Below the knee of a show-and-research humanoid, a painted shell has to hide the shank's drive from the front without hindering knee or ankle; each robot has two, and one robot is built a year. Taking the knee axis as datum, the shank's side plates are 94 mm apart inside and 5 mm thick, with a straight front edge 40 mm ahead and 3.4 mm holes 33 mm ahead at 96 and 190 below; a bridge between them, its front 53 mm ahead, ends 54 below. The ankle axis lies 265 below, and when the ankle bends 35° the shell's lower end dips into a notch in the foot's cover, which runs from 68 to 98 mm ahead of the ankle axis and narrows from 76 to 44 mm.

The moving neighbours at both ends set this shape. It begins 64 mm below the knee, 10 mm under the bridge and nearly flush with it, and then slopes out by 16 mm. That end is closed, because anyone looking down at the knee would otherwise see inside.

The lower end stops at 242 mm, 23 mm above the ankle axis, and narrows to 60 mm. When the ankle bends fully, the tip sits about 79 mm ahead of the axis, where the notch is some 70 mm wide, so about 5 mm stays free on each side.

Between the ends, two ledges of 9 mm stiffen the 2.5 mm wall, and the face reaches about 82 mm ahead. The piece is printed in resin, sanded and painted, as a mould for two would be waste. Four lugs between the plates take 2.9 mm thread-forming screws from the sides.

The part in build123d (millimetres):

```python
"""Shin cover."""

import math
from build123d import *

CLEARANCE = {2: 2.4, 2.5: 2.9, 3: 3.4, 4: 4.5, 5: 5.5, 6: 6.6}
PILOT = {2.2: 1.7, 2.9: 2.3}  # for thread-forming screws in plastic
X, Y, Z = Vector(1, 0, 0), Vector(0, 1, 0), Vector(0, 0, 1)
SIDES = (1, -1)


def at(x, y, z, out=Z, across=None):
    """A place whose z axis points along out."""
    out = Vector(out)
    return Plane((x, y, z), x_dir=across or (Y if abs(out.X) > 0.9 else X), z_dir=out).location


def rounded(points, radii):
    """A closed wire through the points, with a radius at each."""
    ends, arcs = [], []
    for k, (here, radius) in enumerate(zip(points, radii)):
        back, on = (points[k - 1] - here).normalized(), (points[(k + 1) % len(points)] - here).normalized()
        half = math.radians(back.get_angle(on)) / 2
        ends.append((here + back * radius / math.tan(half), here + on * radius / math.tan(half)))
        arcs.append(radius and Edge.make_three_point_arc(ends[k][0], here + (back + on).normalized() * radius * (1 / math.sin(half) - 1), ends[k][1]))
    edges = []
    for k, arc in enumerate(arcs):
        start, end = ends[k][1], ends[(k + 1) % len(ends)][0]
        edges += ([arc] if arc else []) + ([Edge.make_line(start, end)] if (end - start).length > 1e-6 else [])
    return Wire(edges)


def outline(corners):
    """A closed wire through corners (x, y) or (x, y, radius)."""
    return rounded([Vector(c[0], c[1]) for c in corners], [c[2] if len(c) > 2 else 0 for c in corners])


def section(half):
    """A closed wire in space that is symmetric about x = 0, from the corners (x, y, z, radius) of its +x half."""
    corners = both_halves(half)
    return rounded([Vector(c[:3]) for c in corners], [c[3] for c in corners])


def both_halves(half):
    """The corners of an outline that is symmetric about x = 0, from those of its +x half."""
    return [*half, *((-c[0], *c[1:]) for c in reversed(half) if c[0])]


def prism(corners, start, end, plane=Plane.XY):
    """The outline on that plane, extruded from start to end along the plane's normal."""
    return extrude(plane.offset(start) * Face(outline(corners)), end - start, dir=plane.z_dir, mode=Mode.PRIVATE)


def brick(x0, x1, y0, y1, z0, z1):
    return Solid.make_box(abs(x1 - x0), abs(y1 - y0), abs(z1 - z0), Plane((min(x0, x1), min(y0, y1), min(z0, z1))))


def rod(d, z0, z1):
    return Solid.make_cylinder(d / 2, abs(z1 - z0), Plane((0, 0, min(z0, z1))))


def cut(shape, places=(Pos(),)):
    """Takes the shape from the part that is being built, at each place."""
    with Locations(*places):
        add(shape, mode=Mode.SUBTRACT)


def drilled(d, depth):
    return rod(d, -depth, 0)


WALL, FAR, FACE_CROWN, FACE_RADIUS, CREASE = 2.5, 400, 0.08, 150, 7
LUG_THICK, LUG_HIGH, LUG_BACK, SKIRT_PAD = 9, 10, 7, 3
COVERS = {
    "thigh": dict(rows=[(-65, -65, 50, 52.5, 28, 88, 0), (-120, -92, 50, 51, 20, 88, 8), (-200, -156, 50, 47.5, 19, 88, 8), (-318, -318, 50, 41, 22, 90, 0)], sweep=1,
                  front=[(60, -60), (60, -226), (44, -242), (26, -290), (23, -317, 5)], between=47, lugs=[(-80, 51), (-200, 45.5)]),
    "hamstring": dict(rows=[(-64, -64, 50, 54.5, 28, 80, 0), (-116, -96, 50, 53.5, 22, 86, 7), (-180, -154, 50, 51, 21, 80, 7), (-230, -230, 50, 48, 22, 77, 0)], sweep=0.7,
                      front=[(60, -60), (60, -202), (36, -211), (25, -218, 5)], between=47, lugs=[(-84, 53.5), (-190, 49)]),
    "shin": dict(rows=[(-64, -64, 45, 40.5, 24, 54, 16), (-134, -102, 50, 40.5, 20, 70, 9), (-204, -162, 50, 40.5, 20, 73, 9), (-254, -254, 50, 40.5, 25, 79, 0)], sweep=0.75, closed=True,
                 front=[(60, -60), (60, -218), (40, -226), (30, -242, 4)], between=47, lugs=[(-96, 40), (-190, 40)]),
    "calf": dict(rows=[(-82, -82, 50, 40.5, 28, 63, 0), (-146, -116, 50, 40.5, 21, 71, 7), (-216, -182, 50, 40.5, 21, 73, 7), (-286, -286, 50, 40.5, 24, 76, 0)], sweep=0.6,
                 front=[(60, -70), (60, -228), (42, -245), (28, -285, 4)], between=47, lugs=[(-96, 40), (-190, 40)]),
    "biceps": dict(rows=[(-68, -68, 50, 24, 26, 78, 0), (-88, -88, 50, 24, 26, 81, -7), (-130, -114, 47, 24, 18, 72, 6), (-165, -165, 47, 24, 20, 72, 0)], sweep=1,
                   front=[(55, -55), (55, -150), (30, -164, 4)], between=44, pads=[(-103, -30), (-138, -30)]),
    "triceps": dict(rows=[(-62, -62, 50, 20, 28, 88, 0), (-82, -82, 50, 20, 28, 91, -7), (-160, -136, 47, 23, 22, 81, 7), (-313, -313, 47, 34, 22, 76, 0)], sweep=0.9,
                    front=[(55, -50), (55, -212), (36, -224), (20, -312, 4)], between=44, pads=[(-110, -32), (-190, -34)]),
    "forearm": dict(rows=[(-76, -76, 45, 26.5, 25, 68, 0), (-108, -100, 45, 26.5, 24, 69, -6), (-178, -152, 40, 26.5, 16, 58, 6), (-271, -271, 37, 33, 14, 53, 0)], sweep=0.7,
                    front=[(50, -70), (50, -224), (30, -236), (15, -270, 4)], between=33, lugs=[(-88, 26), (-180, 26)]),
    "ulna": dict(rows=[(-70, -70, 47, 12, 28, 78, 0), (-106, -100, 47, 10, 27, 80, -7), (-212, -168, 41, 10, 17, 63, 6), (-279, -279, 40, 34, 15, 57, 0)], sweep=0.8,
                 front=[(55, -60), (55, -222), (34, -238), (17, -278, 4)], between=38, pads=[(-124, -18), (-184, -20)]),
    "hip": dict(rows=[(74, 74, 52, 33, 24, 92, 0), (36, 54, 49, 33, 19, 91, 8), (-8, 14, 46, 33, 18, 87, 8), (-34, -28, 45, 33, 20, 91, 0), (-56, -52, 44, 33, 20, 81, 0),
                      (-74, -74, 42, 33, 18, 63, 0)], sweep=1, side=[(0, 80), (0, -22), (-33, -22), (-68, -74), (-120, -74), (-120, 80)], between=47, lugs=[(-14, 33), (26, 33)]),
}


def armour(cover, inset=0):
    """The faceted solid of a cover; with inset, the room inside it."""
    c, sections = COVERS[cover], []
    for k, (middle, sides, half, edge, face, depth, step) in enumerate(c["rows"]):
        if k in (0, len(c["rows"]) - 1):
            drop = inset if k or c.get("closed") else -inset
        else:
            drop = math.copysign(0.7 * inset, step) if step else 0
        slope = min(c["sweep"], (depth - edge - 8) / (half - face))
        for proud in {0: [0]}.get(step, [0, step]):
            side, flat, front = half + proud / 3 - inset, face + 0.4 * (proud - inset), 1.1 * inset - depth - proud
            crease, z, z_sides = front + FACE_CROWN * flat, middle - abs(proud) - drop, sides - 1.4 * abs(proud) - drop * (1.4 if middle != sides else 1)
            sections.append(section([(side, inset - edge, z_sides, 0), (side, crease + slope * (side - flat), z_sides, CREASE - inset), (flat, crease, z, CREASE - inset), (0, front, z, FACE_RADIUS)]))
    return Solid.make_loft(sections, True)


def lug_screws(cover, plate):
    """Where the screws of a cover stand on the outside of side plates of that thickness."""
    c = COVERS[cover]
    return [at(s * (c["between"] + plate), LUG_BACK - edge, z, s * X) for z, edge in c.get("lugs", ()) for s in SIDES]


def pad_screws(cover):
    """Where the pads of a cover lie on the side plates."""
    c = COVERS[cover]
    return [at(s * c["between"], y, z, s * X) for z, y in c.get("pads", ()) for s in SIDES]


cover = "shin"

c, within = COVERS[cover], armour(cover, 1)
with BuildPart() as shell:
    add(armour(cover))
    cut(armour(cover, WALL))
    add(prism(c["side"], -FAR, FAR, Plane.YZ) if "side" in c else prism(both_halves(c["front"]), -FAR, FAR, Plane.XZ), mode=Mode.INTERSECT)
    for z, edge in c.get("lugs", ()):
        for s in SIDES:
            inner, low, high = s * (c["between"] - LUG_THICK), z - LUG_HIGH / 2, z + LUG_HIGH / 2
            add(brick(inner, s * FAR, -edge - 8, -edge - 1.5, low, high) & within)
            add(brick(inner, s * c["between"], -edge - 3, LUG_BACK + 5 - edge, low, high) - brick(s * (c["between"] - 6), s * FAR, -FAR, -edge, low, high))
    if "lugs" in c:
        cut(drilled(PILOT[2.9], LUG_THICK), lug_screws(cover, 0))
    else:
        add([pad * rod(10, 0, 12) & armour(cover, 0.3) for pad in pad_screws(cover)])
        cut([rod(CLEARANCE[3], 0, 12), rod(6.5, SKIRT_PAD, 12)], pad_screws(cover))

result = shell.part
```
